A bar stool in bicycle style has a footrest at the end of each of two fixed arms. Design the footrest's frame, which must look like a bicycle pedal.

Datum: the footrest's middle, on the arm's axis, x pointing outward along the arm and y across it, all level.
- The arm is 12 mm rod, straight from x = -19 outward. Inward of that it curves toward +y at 55 mm centre-line radius.
- The arm's tip is flattened to 23.5 wide by 4.8 thick and ends square at x = 37.75.
- A 14 mm post stands under the arm at x = -33, y = 2.
- Shoes rest on it daily. A person may put 1,000 N on any one bar.
- Keep within 50 mm of the datum in x and y.
- It is welded to the arm and powder coated.
- 4,000 a year.

The arm already runs through the middle, so it can serve as the centre bar and I only need a loop round it. I bend that from one length of 8.5 mm S355 rod on a wire bender: 84 x 76 mm on its centre line, with four equal corners of 12 mm radius.

The arm's tip butts against the outer bar. The inner bar is left open where the arm comes through. Because the arm is still curving there, the opening is about 17 mm wide and off centre, so that each cut end meets the arm's flank.

The hard case is 1,000 N on one side bar. If its two ends share the load, the longer inner stub sees 500 x 34.9 / 60.3 = 289 MPa. Twist from the side bar adds to that, to an estimated 350 MPa against a yield of 355. That is hardly any reserve, and it needs a load test.

The model, in FreeCAD:

```python
"""Pedal, round the brief's arm, here called the crank.

The origin is the centre of the rod's first cut end, at x = -42, y = 14.1 from the brief's datum.
+X here is the brief's +y, and +Y here is its -x. CRANK_TURN and PEDAL_X count from the stool's middle.
"""

import FreeCAD as App
import Part
from FreeCAD import Vector
from math import cos, radians, sin, sqrt

CRANK_D = 12
CRANK_BEND_R = 55
CRANK_ANGLE = 80
CRANK_TURN = 43  # where the first bend begins
PEDAL_X, PEDAL_Y = 181, 150
PEDAL_L, PEDAL_W, PEDAL_D, PEDAL_BEND_R = 84, 76, 8.5, 12  # on the rod's centre line
CRANK_THROW = (PEDAL_Y - 2 * CRANK_BEND_R * (1 - cos(radians(CRANK_ANGLE)))) / sin(radians(CRANK_ANGLE))
CRANK_LEVEL = CRANK_TURN + 2 * CRANK_BEND_R * sin(radians(CRANK_ANGLE)) + CRANK_THROW * cos(radians(CRANK_ANGLE))


def crank_flank(x, offset):
    """How far the crank's flank lies from the pedal's middle, at x in its outer bend."""
    return CRANK_BEND_R - sqrt((CRANK_BEND_R + offset) ** 2 - (CRANK_LEVEL - x) ** 2)


PEDAL_ENDS = (crank_flank(PEDAL_X - (PEDAL_L + PEDAL_D) / 2, -CRANK_D / 2), crank_flank(PEDAL_X - (PEDAL_L - PEDAL_D) / 2, CRANK_D / 2))
PEDAL_SIDE, PEDAL_END = PEDAL_L - 2 * PEDAL_BEND_R, PEDAL_W - 2 * PEDAL_BEND_R


def line(x1, y1, x2, y2):
    return Part.LineSegment(Vector(x1, y1, 0), Vector(x2, y2, 0)).toShape()


def bend(x, y, start):
    """A clockwise quarter turn about (x, y), from the start angle."""
    points = [
        Vector(x + PEDAL_BEND_R * cos(radians(a)), y + PEDAL_BEND_R * sin(radians(a)), 0)
        for a in (start, start - 45, start - 90)
    ]
    return Part.Arc(*points).toShape()


# centres of the bends
right = PEDAL_END / 2 - PEDAL_ENDS[0]
left = right - PEDAL_END
top = -PEDAL_BEND_R
bottom = top - PEDAL_SIDE

path = Part.Wire([
    line(0, 0, right, 0),
    bend(right, top, 90),
    line(right + PEDAL_BEND_R, top, right + PEDAL_BEND_R, bottom),
    bend(right, bottom, 0),
    line(right, bottom - PEDAL_BEND_R, left, bottom - PEDAL_BEND_R),
    bend(left, bottom, -90),
    line(left - PEDAL_BEND_R, bottom, left - PEDAL_BEND_R, top),
    bend(left, top, 180),
    line(left, 0, left + PEDAL_END / 2 + PEDAL_ENDS[1], 0),
])
profile = Part.Wire(Part.makeCircle(PEDAL_D / 2, Vector(0, 0, 0), Vector(1, 0, 0)))
pedal = path.makePipeShell([profile], True, False)

result = pedal
Part.show(result)
```
